- Six equal weights form the upper part of a forklift's counterweight, three on each side, stacked 450 high in all.
- Each must weigh at least 165 kg.
- They are lowered by crane through a shaft in the finished chassis. Datum: the shaft's front edge, a cross tube.
- A rear cross rail closes the shaft at 462.
- Sideways there are 405 between the drive plate and the frame side.
- Two upright tie rods of 16 mm pass through the stack, at 125 and 345 from the datum, 202 from the drive plate's edge.
- The lower weights give a flat seat.
- Damp surroundings, no washing inside.
- 240 pieces a year.

Steel plate is the densest thing this shop can cut without a pattern. Three layers in 450 mm make each slab 150 thick, and S235 will do, because it only has to be heavy.

The outline is 400 × 395. That leaves 22 mm to the rear rail as the slab comes down, 40 to the front tube, and about 5 on each side. Volume times density, less corners and holes, gives 185 kg.

At 150 mm the plate is flame cut. The two rod holes are drilled to 22 for a 16 mm rod, so both rods still pass down through the stack when the slabs lie a little out of line. Corners are rounded to 20, which helps them past the frame's edges. An M16 thread, 30 deep in the middle of the top face, takes a lifting eye, so the slab hangs level and the next one lies flat on it. Paint finishes it.

The part in FreeCAD (millimetres):

```python
"""Long ballast slab.

x runs rearward from the slab's front edge, which lies 40 behind the datum (the cross tube); y = 0 is the line of the tie rods, and z = 0 the underside.
"""

import FreeCAD as App
import Part
from FreeCAD import Vector

BALLAST_W = 395
BALLAST_T = 150
LONG_SLAB = 400
BALLAST_RODS = (85, 305)
PITCH = {3: 0.5, 4: 0.7, 5: 0.8, 6: 1, 8: 1.25, 10: 1.5, 12: 1.75, 14: 2, 16: 2, 20: 2.5, 24: 3}
CLEAR = {3: 3.4, 4: 4.5, 5: 5.5, 6: 6.6, 8: 9, 10: 11, 12: 13.5, 14: 15.5, 16: 17.5, 20: 22}


def drill(shape, d, depth, point):
    """A hole straight down from the point."""
    return shape.cut(Part.makeCylinder(d / 2, depth, point - Vector(0, 0, depth)))


def drill_blind(shape, d, depth, point):
    """A hole that ends in the drill's point."""
    shape = drill(shape, d, depth, point)
    tip = point - Vector(0, 0, depth + 0.3 * d)
    return shape.cut(Part.makeCone(0, d / 2, 0.3 * d, tip))


def tap_blind(shape, d, depth, point):
    """Thread to that depth, and the tap drill three pitches further."""
    shape = drill(shape, d, depth, point)
    return drill_blind(shape, d - PITCH[d], depth + 3 * PITCH[d], point)


length = LONG_SLAB

slab = Part.makeBox(length, BALLAST_W, BALLAST_T, Vector(0, -BALLAST_W / 2, 0))
slab = slab.makeFillet(20, [e for e in slab.Edges if e.BoundBox.ZLength > BALLAST_T / 2])
for x in BALLAST_RODS:
    slab = drill(slab, CLEAR[20], BALLAST_T, Vector(x, 0, BALLAST_T))
slab = tap_blind(slab, 16, 30, Vector(length / 2, 0, BALLAST_T))  # for a lifting eye

result = slab
Part.show(result)
```
